- Keeps clippings and stones off the top of a robotic mower's spinning blade disc and off the motor's shaft seal. It rises and falls with the motor.
- Datum: motor axis at the flat underside of the motor's cup; z up.
- Cup underside: 74 mm across. Holes for four 3.9 mm screws on a radius of 29 mm, at 45 degrees to the mower's axes.
- Motor screw heads: down to z = -3.2, within a radius of 21.8 mm.
- Disc: 144 mm across, highest points z = -9.8 at radii up to 68 mm; its hub reaches z = -6 within a radius of 17 mm.
- Blades: z = -19.4 to -20, tips at a radius of 90 mm, 2,900 rpm.
- Above z = 0 a rubber sleeve needs the space out to a radius of 55 mm.
- Room: radius 106 mm.
- Wet grass, stones, scraping clean.
- 30,000 a year.

Wet grass packs into corners, so the shield is a plain shallow dish with no ribs inside. Polypropylene sheds clippings, takes stone hits without cracking, and moulds in a tool parted at the rim.

The flat top is 2.5 mm thick and lies against the cup, with four 4.3 mm holes for its screws. Its underside is 7.3 mm above the disc's highest points. A 46 mm hole in the middle clears the motor's screw heads by 1.2 mm.

From a radius of 80 mm the wall slopes down at 35 degrees to a rim of 97 mm radius, 7 mm outside the blade tips. The rim stops at z = -15, over 4 mm above the blades, so the cut grass can leave sideways. The shield therefore covers the disc but does not guard the blade tips from the side; the rest of the mower has to do that.

The model, in build123d:

```python
"""Blade shield. Covers the disc and rises and falls with it. Heights count from the ground: the cup's underside, z = 0 in the brief, lies at z = 60 here."""

import math
from build123d import *

WALL = 2.5
DRAFT = 1.5
CLEAR = 4.3
CUT_HEIGHT = 40
CUP_Z = 60
SHIELD_R, SHIELD_SCREWS = 97, 29
CUT = Mode.SUBTRACT


def lean(height, degrees=DRAFT):
    return height * math.tan(math.radians(degrees))


def ring_of(radius, count, first=0):
    return [(radius * math.cos(a), radius * math.sin(a)) for a in (math.radians(first + 360 * k / count) for k in range(count))]


def shifted(points, inset):
    """The corners of a polygon, moved in by inset; a corner's radius follows."""
    flat = [Vector(p[0], p[1]) for p in points]
    turn = math.copysign(1, sum(a.cross(b).Z for a, b in zip(flat, flat[1:] + flat[:1])))
    out = []
    for p, a, b, c in zip(points, flat[-1:] + flat, flat, flat[1:] + flat[:1]):
        u, v = (b - a).normalized(), (c - b).normalized()
        q = b + Vector(0, 0, turn).cross(u + v) * (inset / (1 + u.dot(v)))
        out.append((q.X, q.Y, max(p[2] - inset * turn * math.copysign(1, u.cross(v).Z), 0.3) if len(p) > 2 and p[2] else 0))
    return out


def outline(points, inset=0.0, z=0.0):
    """A closed wire through corners (x, y) or (x, y, radius)."""
    points = shifted(points, inset)
    flat, corners = [Vector(p[0], p[1], z) for p in points], []
    for p, a, b, c in zip(points, flat[-1:] + flat, flat, flat[1:] + flat[:1]):
        u, v = (a - b).normalized(), (c - b).normalized()
        half = math.radians(u.get_angle(v)) / 2
        reach = p[2] / math.tan(half)
        corners.append((b + u * reach, b + (u + v).normalized() * (p[2] / math.sin(half) - p[2]), b + v * reach))
    edges = []
    for p, corner, after in zip(points, corners, corners[1:] + corners[:1]):
        edges += ([Edge.make_three_point_arc(*corner)] if p[2] else []) + [Edge.make_line(corner[2], after[0])]
    return Wire(edges)


def peg(x, y, d, z0, z1, draft=0.0, at=Plane.XY):
    """A round post or hole, d across at z0; it narrows by the draft on its way to z1."""
    base, high = Plane((x, y, z0), z_dir=(0, 0, z1 - z0)), abs(z1 - z0)
    return at * (Solid.make_cone(d / 2, d / 2 - lean(high, draft), high, base) if draft else Solid.make_cylinder(d / 2, high, base))


def spun(points, x=0, y=0, at=Plane.XY):
    """A body of revolution from its half section (radius, z) or (radius, z, corner radius)."""
    return at * Solid.revolve(Plane.XZ * Face(outline(points)), 360, Axis.Z).translate((x, y, 0))


SHIELD_PLACES = ring_of(SHIELD_SCREWS, 4, 45)

seat = CUP_Z - WALL
with BuildPart() as shield:
    add(spun([(23, CUP_Z), (80, CUP_Z, 10), (SHIELD_R, CUT_HEIGHT + 8), (SHIELD_R, CUT_HEIGHT + 5), (SHIELD_R - 0.8, CUT_HEIGHT + 5), (79, seat, 7.5), (23, seat)]))
    add([peg(x, y, CLEAR, seat - 2, CUP_Z) for x, y in SHIELD_PLACES], mode=CUT)

result = shield.part
```
